This panel closes the front of a winding machine's welded steel base and frames what is reached from there. Places are (across, up) in mm from the bay's middle, seen from outside.

- Bay: 900 wide, 570 high, between 50 mm square tubes; the panel's face is flush with theirs.
- Door leaf: 395 x 450, about 3 kg, centred on (33, -12.5), with a 2.5 gap all round. It turns on upright 6 mm pins at -146.5 across, 10 behind the face.
- The door's latch cam turns behind the right jamb, 20.2 behind the face.
- A steel tab, 40 x 20 x 3, is welded to the back edge of the doorway's head at (173, 215). The shut door stops on it, flush with the panel. The model still lacks this tab.
- Two sheet steel boxes open through the panel, and hands reach into them: 200 x 310 inside at (-308, -85), and 122 x 182 at (329, 84).
- Snap plugs fill 19 mm holes at (-351, 227) and (-49, 237), and a 33 mm hole at (-249, 229).
- 40 a year, without press tools.

With 40 a year and no press tools, I laser-cut the panel from 1.5 mm DC01 sheet, fold it, weld it into the bay and powder coat it with the base.

All four outer edges fold back 20 mm. The folds stiffen the thin sheet and lie along the tubes for welding. At 900 x 570 mm, exactly the bay's size, the panel would have no gap to go in between welded tubes. So its outside is 898 x 568 mm, which leaves 1 mm on each side for the weld to bridge.

The doorway is 400 x 455 mm, and its edges fold inward by 20 mm too. The latch cam then passes 0.2 mm behind the jamb and can pull against its edge. Head and sill hold the door's pins in 6.2 mm holes, so the door needs no separate hinges.

The jamb folds stop 23 mm short of each corner. All four flaps come out of the sheet inside the doorway, and full-length jambs would need the same metal as head and sill.

The two box openings match the boxes' insides. Their edges are deburred before coating, because hands pass them. The three plug holes are plain.

The model, in CadQuery:

```python
"""Front panel."""

import cadquery as cq

WIDTH = 1000
BASE_Z, TABLE_Z, TABLE_T = 95, 785, 20
BASE_TOP = TABLE_Z - TABLE_T
TUBE = 50
BAY_X = WIDTH - 2 * TUBE
BAY_H = BASE_TOP - BASE_Z - 2 * TUBE
BAY_GAP = 1  # on each side, so that the panel goes in between the welded tubes
SHEET, RETURN = 1.5, 20  # the cabinet's sheet and the depth of its folded edges
DOORWAY_W = 400
DOORWAY_H = 455
DOORWAY_UP = -12.5
FRONT_DOOR_X = 33
DOOR_GAP, DOOR_PIVOT_IN, DOOR_PIVOT_DEEP = 2.5, 18, 10
AIR_RECESS, AIR_RECESS_AT = (200, 310, 140), (-308, -85)
BREAKER_RECESS, BREAKER_RECESS_AT = (122, 182, 88), (329, 84)
SMALL_PLUGS, SMALL_PLUG_D, LARGE_PLUG_AT, LARGE_PLUG_D = [(-351, 227), (-49, 237)], 19, (-249, 229), 33
JAMB_CORNER = RETURN + 3
X, Y, Z = cq.Vector(1, 0, 0), cq.Vector(0, 1, 0), cq.Vector(0, 0, 1)


def fold(edge, out, length, depth, t=SHEET, r=None):
    """An edge folded toward -z with an inside radius of r, or of t; its outer face passes through edge and looks along out."""
    r = r or t
    return (
        cq.Workplane(cq.Plane(origin=edge, xDir=out, normal=out.cross(Z)))
        .workplane(offset=-length / 2)
        .moveTo(-r - t - 1, 0)
        .lineTo(-r - t, 0)
        .tangentArcPoint((r + t, -r - t))
        .lineTo(0, -depth)
        .lineTo(-t, -depth)
        .lineTo(-t, -t - r)
        .tangentArcPoint((-r, r))
        .lineTo(-r - t - 1, -t)
        .close()
        .extrude(length)
    )


def tray(w, h, depth=RETURN, t=SHEET):
    """Sheet with its face on z = 0 and four edges folded back; the corners are relieved and nearly closed."""
    body = cq.Workplane("XY").rect(w - 4 * t, h - 4 * t).extrude(-t)
    for s in (-1, 1):
        body = body.union(fold((s * w / 2, 0, 0), X * s, h - 4 * t, depth, t))
        body = body.union(fold((0, s * h / 2, 0), Y * s, w - 4 * t, depth, t))
    returns = cq.Workplane("XY", origin=(0, 0, -depth))
    sides = returns.rarray(w - t, 1, 2, 1).rect(t, h - 2 * t - 0.4).extrude(depth - 3 * t)
    ends = returns.rarray(1, h - t, 1, 2).rect(w - 2 * t - 0.4, t).extrude(depth - 3 * t)
    return body.union(sides).union(ends)


def doorway(body, x, w):
    """An opening with head, sill and jambs folded inward."""
    y, h, relief, jamb = DOORWAY_UP, DOORWAY_H, 2.5 * SHEET, DOORWAY_H - 2 * JAMB_CORNER
    for size in ((w, h + 2 * relief), (w + 2 * relief, jamb + 2 * SHEET)):
        body = body.cut(cq.Workplane("XY").center(x, y).rect(*size).extrude(-SHEET))
    for s in (-1, 1):
        body = body.union(fold((x, y + s * h / 2, 0), Y * -s, w - 2 * SHEET, RETURN))
        body = body.union(fold((x + s * w / 2, y, 0), X * -s, jamb, RETURN))
    return body


def door_pivot(w, hand):
    """Across from the middle of a doorway; hand is 1 where the latch is on the right."""
    return -hand * (w / 2 - DOOR_GAP - DOOR_PIVOT_IN)


def hung_doorway(body, x, w, hand):
    pivot = (x + door_pivot(w, hand), DOORWAY_UP - DOORWAY_H / 2 - SHEET, -DOOR_PIVOT_DEEP)
    pin = cq.Workplane("XZ", origin=pivot).circle(6.2 / 2).extrude(-(DOORWAY_H + 2 * SHEET))
    return doorway(body, x, w).cut(pin)


panel = tray(BAY_X - 2 * BAY_GAP, BAY_H - 2 * BAY_GAP)
panel = hung_doorway(panel, FRONT_DOOR_X, DOORWAY_W, 1)
for size, at in ((AIR_RECESS, AIR_RECESS_AT), (BREAKER_RECESS, BREAKER_RECESS_AT)):
    panel = panel.cut(cq.Workplane("XY").center(*at).rect(*size[:2]).extrude(-SHEET))
panel = panel.cut(cq.Workplane("XY").pushPoints(SMALL_PLUGS).circle(SMALL_PLUG_D / 2).extrude(-SHEET))
panel = panel.cut(cq.Workplane("XY").center(*LARGE_PLUG_AT).circle(LARGE_PLUG_D / 2).extrude(-SHEET))

result = panel
```
